The output terminals of a current transformer each need a conductor that joins one coil lead to two clamp screws. Measure from the case's mid-plane: the M4 screws stand 11.5 mm in front of it and 8 mm behind. The coil lead, three 0.85 mm wires bunched to 1.83 mm, is soldered on the mid-plane, 11 mm to the side of the screw line.

The conductor lies in a groove 12.8 wide and 1.5 high, with a 6 mm wide notch on the mid-plane toward the lead. Clamp plates 10 mm square press wires onto it from above; a separate threaded plate lies below. It carries 6 A continuously and sees 1.2 N m at each screw. The left and right terminals mirror each other. 40,000 a year.

Soldering, good contact and a flat shape point to brass C260 strip, blanked in a progressive die and nickel-plated to keep the contact face clean.

The bar is 12.5 x 30 x 1.2 mm and slides into the groove with 0.3 mm of play, so the groove's sides stop it turning under the driver. Two 4.5 mm holes, 19.5 apart, clear the M4 screws; the threads are in the plate below.

A 5.4 mm wide tag reaches into the notch, which also fixes the bar lengthwise. It sits 1.75 mm off the bar's middle, because the screws are not centred on the mid-plane. Its 2.2 mm hole takes the 1.83 mm bunch with room for solder. Beside that hole 3.2 x 1.2 = 3.8 mm² remains, 1.6 A/mm² at 6 A.

As the part is flat, turning it over makes the opposite hand, so one die serves both terminals.

The model, in OpenSCAD:

```openscad
// Terminal bar, as it lies in the right-hand terminal seen from the front.
// Origin in the middle of its underside; the case's front is toward -y, its mid-plane at y = BAR_SHIFT.

$fn = 96;

BAR_W = 12.5;
BAR_L = 30;
BAR_T = 1.2;
BAR_HOLE = 4.5;
SCREW_SPACING = 19.5;
BAR_SHIFT = 1.75;  // the bar sits this far in front of the mid-plane, to keep the rear clamp out of a finger's reach; the tag is set back by as much
TAG_L = 7.5;
TAG_W = 5.4;
TAG_HOLE = 2.2;  // the hole takes a tail's three wires
TAG_HOLE_X = 11;
STAMP_R = 0.6;
SIDES = [-1, 1];
eps = 0.01;

module flat() {
    // round the outer corners, then the inner ones
    offset(r = -STAMP_R) offset(delta = STAMP_R)
    offset(r = STAMP_R) offset(delta = -STAMP_R)
    union() {
        square([BAR_W, BAR_L], center = true);
        translate([-BAR_W / 2 - TAG_L, BAR_SHIFT - TAG_W / 2])  // solder tag, on the mid-plane
            square([TAG_L + eps, TAG_W]);
    }
}

module hole(d) {
    translate([0, 0, -eps])
        cylinder(h = BAR_T + 2 * eps, d = d);
}

module bar() {
    difference() {
        linear_extrude(height = BAR_T) flat();
        translate([-TAG_HOLE_X, BAR_SHIFT, 0])
            hole(TAG_HOLE);
        for (s = SIDES)
            translate([0, s * SCREW_SPACING / 2, 0])
                hole(BAR_HOLE);
    }
}

bar();
```
